The ratio of our outdoor transformer is set by a hand knob on the cover. Its top is open, so that spring, retaining washer and screw can be fitted from above. Please design a lid that keeps rain and dirt out of it and can be taken off for service.

Take heights from the knob's upper shoulder, a flat ring 64 mm across. Above it stands a collar with an M48 x 1.5 outside thread, from 3 to 12 mm. The head of the retaining screw also reaches 12 mm when the knob is down, and must not be touched.

To change the setting, a person lifts the knob by 8 mm and turns it, and may well grip it by the lid: about 15 N upward and 2 Nm. Air is -25 to 40 °C, with sun and rain. Nothing above limits the height. 500 pieces a year.

The lid screws onto the knob's M48 x 1.5 thread and lands on the shoulder. Seven millimetres of thread engage, far more than a 15 N lift needs. Only tightening holds it against the 2 Nm, so it is screwed down harder than that; to be tested.

It is turned from aluminium bar, the outside first, then the thread, and painted outside against the weather. At 500 a year that needs no tool of its own.

The inside is 13 mm deep, which leaves 1 mm above the collar and the screw's head. The lid therefore seats on the shoulder and never presses on the screw. The last 3 mm of the bore are an undercut, 0.5 deep, where the threading tool runs out.

At the foot it measures 64, flush with the knob, and it narrows slightly upward. The roof is 3 mm thick and the upper edge is rounded by 7, since a hand closes over it. Total height is 16 mm.

The part in CadQuery (millimetres):

```python
"""Knob cap. z runs up from the top of the transformer's cover, so the knob's shoulder, from which the brief takes heights, lies at z = 66."""

import cadquery as cq

INNER_UNDERCUT = 0.5
SCREW_CAP_T = 3
KNOB_D = 64
KNOB_SHOULDER = 66
KNOB_TOP = 78
KNOB_THREAD_D = 48
KNOB_CAP_D, KNOB_CAP_R, KNOB_CAP_CEILING = 62, 7, KNOB_TOP + 1
KNOB_CAP_THREAD_END = 76

KNOB_CAP = [
    (KNOB_D / 2, KNOB_SHOULDER),
    (KNOB_CAP_D / 2, KNOB_CAP_CEILING + SCREW_CAP_T),
    (0, KNOB_CAP_CEILING + SCREW_CAP_T),
    (0, KNOB_CAP_CEILING),
    # A thread in a bore, and the undercut between it and the floor.
    (KNOB_THREAD_D / 2 + INNER_UNDERCUT, KNOB_CAP_CEILING),
    (KNOB_THREAD_D / 2 + INNER_UNDERCUT, KNOB_CAP_THREAD_END),
    (KNOB_THREAD_D / 2, KNOB_CAP_THREAD_END),
    (KNOB_THREAD_D / 2, KNOB_SHOULDER),
]

result = (
    cq.Workplane("XZ")
    .polyline(KNOB_CAP)
    .close()
    .revolve(360, (0, 0, 0), (0, 1, 0))
    .faces(">Z")
    .edges()
    .fillet(KNOB_CAP_R)
)
```
